In a small robot's gearmotor this gear takes the drive from the motor round a right angle, at up to 1,700 rpm and 6.5 mN·m when stalled, and turns on a fixed 2 mm steel pin. With heights in mm from the motor's axis, which crosses the pin's axis, it meets a 9-tooth acetal motor pinion (module 0.5, shift 0.4, 5.64 across its tips, teeth from 6.1 to 9.4 from the pin), with a reduction of 3, and drives a 36-tooth acetal gear (module 0.5, shift -0.4) 11.2 away, between heights -1.3 and 1.2. It rests on a boss 4.4 across at -4.65, another gear starts at 3.3, and a shaft 5.4 across stands 11.2 away below -1.45; 20,000 are needed a year, lightly greased.

A reduction of 3 from 9 teeth gives 27 crown teeth. They lie between radii 6.5 and 7.7 mm, inside the pinion's length. Each tooth changes shape along its length, because the pinion rolls at a different speed at each radius. A mould forms this as easily as a straight tooth. The gear is PA6, since nylon wears less against acetal than acetal does.

The disc is 15.8 mm across and clears the neighbouring shaft by 0.6 mm. The crown teeth end at -1.95, so the 36-tooth gear passes 0.65 mm above them.

The second set of teeth has 9 teeth, for 4:1 into the 36. A shift of 0.4 thickens their roots and leaves 0.75 mm of wall round the bore. At stall they push with 6.5/2.25 = 2.9 N.

The bore is 2.15 mm, with a lead-in for the pin. The gate sits in a 0.4 mm deep dimple on the back, outside the boss, so its pip cannot rub.

The part in FreeCAD (millimetres):

```python
"""Crown gear."""

import math
import FreeCAD as App
import Part
from FreeCAD import Vector

RUN = 0.15
PIN_D = 2
BORE_LEAD = 0.3
GATE_D, GATE_R, DIMPLE = 0.8, 5, (2, 0.4)  # pin gate on a gear's web, and the dimple that it breaks off in
MODULE, PRESSURE, BACKLASH = 0.5, math.radians(20), 0.1
PINION = 9
CROWN = 27
PINION_SHIFT = 0.4
PINION_TIP = 2.82
CROWN_RING, CROWN_Z = (6.5, 7.7), (-4.6, -3, -1.95, 3.15)  # back, tooth roots, tooth tips, end of its pinion


def polar(radius, degrees):
    return Vector(radius * math.cos(math.radians(degrees)), radius * math.sin(math.radians(degrees)), 0)


def half_tooth(teeth, shift, radius):
    """Half the angle that an involute tooth takes up at that radius, in radians."""
    involute = lambda a: math.tan(a) - a
    base = MODULE * teeth / 2 * math.cos(PRESSURE)
    thick = MODULE * (math.pi / 2 + 2 * shift * math.tan(PRESSURE)) - BACKLASH / 2
    return thick / (MODULE * teeth) + involute(PRESSURE) - involute(math.acos(min(base / radius, 1)))


def gear(teeth, shift, z, tip=None, turn=0):
    """An involute spur gear's section at height z, with a tooth at the angle turn."""
    pitch = MODULE * teeth / 2
    root, tip = pitch + MODULE * (shift - 1.25), tip or pitch + MODULE * (shift + 1)
    foot = root + 0.2 * MODULE  # the rounded root ends here
    start = max(foot, pitch * math.cos(PRESSURE))
    radii = [start + (tip - start) * f for f in (0, 0.4, 1)]
    half = [math.degrees(half_tooth(teeth, shift, r)) for r in radii]
    edges = []
    for k in range(teeth):
        at = turn + k * 360 / teeth
        rising = [polar(r, at - a) for r, a in zip(radii, half)]
        falling = [polar(r, at + a) for r, a in zip(radii, half)][::-1]
        if start > foot:
            edges.append(Part.makeLine(polar(foot, at - half[0]), rising[0]))
        edges.append(Part.Arc(*rising).toShape())
        edges.append(Part.makeLine(rising[-1], falling[0]))
        edges.append(Part.Arc(*falling).toShape())
        if start > foot:
            edges.append(Part.makeLine(falling[-1], polar(foot, at + half[0])))
        edges.append(Part.Arc(polar(foot, at + half[0]), polar(root, at + 180 / teeth),
                              polar(foot, at + 360 / teeth - half[0])).toShape())
    section = Part.Face(Part.Wire(edges))
    return section.translated(Vector(0, 0, z))


def crown_tooth():
    """A face gear's tooth: at each radius it is the rack that rolls with the motor pinion there."""
    sections = []
    for radius in CROWN_RING:
        rolling = radius * PINION / CROWN
        slope = math.tan(math.acos(MODULE * PINION / 2 * math.cos(PRESSURE) / rolling))
        half = math.pi * radius / CROWN - rolling * half_tooth(PINION, PINION_SHIFT, rolling) - BACKLASH / 2
        flank = [(half - (rolling + z) * slope, z) for z in CROWN_Z[1:3]]
        points = [Vector(radius, y, z) for y, z in flank] + [Vector(radius, -y, z) for y, z in reversed(flank)]
        sections.append(Part.makePolygon(points + points[:1]))
    return Part.makeLoft(sections, True)


def running_bore(bottom, top):
    """The bore of a gear that turns on a 2 mm pin, with a lead-in at its lower end."""
    r = (PIN_D + RUN) / 2
    lead = Part.makeCone(r + BORE_LEAD, r, BORE_LEAD, Vector(0, 0, bottom))
    bore = Part.makeCylinder(r, top - bottom - BORE_LEAD, Vector(0, 0, bottom + BORE_LEAD))
    return bore.fuse(lead)


def gate_dimple(face):
    """A dimple in the underside of a web, round the pip that the pin gate leaves below the face."""
    r, deep = DIMPLE[0] / 2, DIMPLE[1]
    dimple = Part.makeCone(r + deep / 2, r, deep, Vector(GATE_R, 0, face))
    pip = Part.makeCylinder(GATE_D / 2, deep - 0.1, Vector(GATE_R, 0, face + 0.1))
    return dimple.cut(pip)


back, roots, _, top = CROWN_Z
crown = Part.makeCylinder(CROWN_RING[1] + 0.2, roots - back, Vector(0, 0, back))
tooth = crown_tooth()
teeth = [tooth.rotated(Vector(0, 0, 0), Vector(0, 0, 1), (180 + k * 360) / CROWN) for k in range(CROWN)]
pinion = gear(PINION, PINION_SHIFT, roots, PINION_TIP).extrude(Vector(0, 0, top - roots))
crown = crown.multiFuse(teeth + [pinion]).removeSplitter()
crown = crown.cut(running_bore(back, top))
crown = crown.cut(gate_dimple(back))

result = crown
Part.show(result)
```
